This block feeds a bank of eight hydraulic valves on an underwater vehicle: 207 bar, 38 l/min.

Datum: centre of the valve face, x across, y up. The stations are at y = 104 down to −148, every 36 mm. Each has four 4 mm ports: pressure at x = −24, return at +24, work lines at ±48. O-rings in the bank seal them. Eighteen M6 screws hold the bank, at x = ±55, y = −166 to 122, every 36 mm.

An oil-filled case, 196 × 420 mm with 16 mm corners, seals on the same face. Its six M6 screws come from behind at x = ±88, y = ±157 and −22. The hanger behind takes two M10 bolts at (0, 170) and (0, 30).

Hoses: M20 × 1.5 for supply and return from below, M6 for each work line at the sides, and an M6 drain at y = 140 into the return. Sea water outside; 24 a year.

Every valve needs the same two supplies, so two long galleries run the height of the block under the pressure and return ports. At 18.5 mm bore the full flow moves at 2.4 m/s. They are drilled from both ends and tapped M20 × 1.5, the hoses below and plugs above.

The block is milled from 6061-T6 plate, since 24 a year would not repay a casting and plate has no pores to leak. It matches the case's outline and is 56 mm thick. That leaves 18.7 mm of metal between a gallery and either face. The M6 and M10 threads stand beside the galleries, clear of the oil.

The work lines run in from the sides at mid-thickness and stop 11 mm short of the galleries, under their own ports. The drain alone goes on into the return gallery. All passages are straight drillings made in a jig.

CAD program (CadQuery, mm):

```python
"""Manifold. The origin is the centre of the back; the valve face is at z = 56."""

import math
import cadquery as cq


def grid(xs, ys):
    return [(x, y) for x in xs for y in ys]


PORT, STARBOARD = SIDES = (-1, 1)
PITCH = {3: 0.5, 4: 0.7, 5: 0.8, 6: 1, 8: 1.25, 10: 1.5, 12: 1.75, 14: 2, 16: 2, 20: 1.5, 24: 1.5, 36: 3, 80: 2}  # ISO 261, fine from M20
CLEAR = {3: 3.4, 4: 4.5, 5: 5.5, 6: 6.6, 8: 9, 10: 11, 12: 13.5, 16: 17.5}  # ISO 273, medium
DRILL_POINT = math.tan(math.radians(20))
PACK_W = 196
PACK_H = 420
MANIFOLD_T = 56
PACK_CASE_SCREWS = grid((-88, 88), (-157, -22, 157))
STATIONS_Y, GALLERY_X, GALLERY_D, WORK_PORT_X = range(104, -149, -36), 24, 18.5, 48
VALVE_BANK_SCREWS = grid((-55, 55), range(-166, 123, 36))
VALVE_PORTS = grid((-WORK_PORT_X, -GALLERY_X, GALLERY_X, WORK_PORT_X), STATIONS_Y)
PACK_BACK_BOLTS = [(0, 170), (0, 30)]
DRAIN_PORT_Y = 140


def tap_drill(d):
    return round(d - PITCH[d], 1)


def tap(body, points, d, depth, floor=None):
    """Blind threads, drilled three pitches deeper unless a floor is given."""
    core, floor = tap_drill(d) / 2, floor or depth + 3 * PITCH[d]
    cutter = (
        cq.Workplane("XZ")
        .polyline([(0, 0), (d / 2, 0), (d / 2, -depth), (core, -depth), (core, -floor), (0, -floor - DRILL_POINT * core)])
        .close()
        .revolve()
        .val()
    )
    return body.pushPoints(points).cutEach(lambda loc: cutter.moved(loc), True)


def side_face(side):
    """The face at one side; its x runs along Y."""
    return cq.Workplane(cq.Plane((side * PACK_W / 2, 0, MANIFOLD_T / 2), (0, 1, 0), (side, 0, 0)))


def end_face(end):
    """The face at one end; its x runs along X."""
    return cq.Workplane(cq.Plane((0, end * PACK_H / 2, MANIFOLD_T / 2), (1, 0, 0), (0, end, 0)))


valve_face = cq.Workplane("XY", origin=(0, 0, MANIFOLD_T))
back_face = cq.Workplane(cq.Plane((0, 0, 0), (-1, 0, 0), (0, 0, -1)))

manifold = cq.Workplane("XY").rect(PACK_W, PACK_H).extrude(MANIFOLD_T).edges("|Z").fillet(16)

for side in SIDES:
    manifold = (
        manifold.copyWorkplane(end_face(side))
        .pushPoints([(-GALLERY_X, 0), (GALLERY_X, 0)])
        .cboreHole(GALLERY_D, 20, 24, PACK_H / 2)
    )
    work_ports = [(y, 0) for y in STATIONS_Y]
    manifold = tap(manifold.copyWorkplane(side_face(side)), work_ports, 6, 9, PACK_W / 2 - WORK_PORT_X + 3)

manifold = (
    manifold.copyWorkplane(side_face(STARBOARD))
    .pushPoints([(DRAIN_PORT_Y, 0)])
    .cboreHole(tap_drill(6), 6, 9, PACK_W / 2 - GALLERY_X)  # the drain opens freely into the return gallery
)

manifold = manifold.copyWorkplane(valve_face).pushPoints(VALVE_PORTS).hole(4, MANIFOLD_T / 2)
manifold = tap(manifold.copyWorkplane(valve_face), VALVE_BANK_SCREWS, 6, 14)
manifold = manifold.copyWorkplane(valve_face).pushPoints(PACK_CASE_SCREWS).hole(CLEAR[6])
manifold = tap(manifold.copyWorkplane(back_face), PACK_BACK_BOLTS, 10, 18)

result = manifold
```
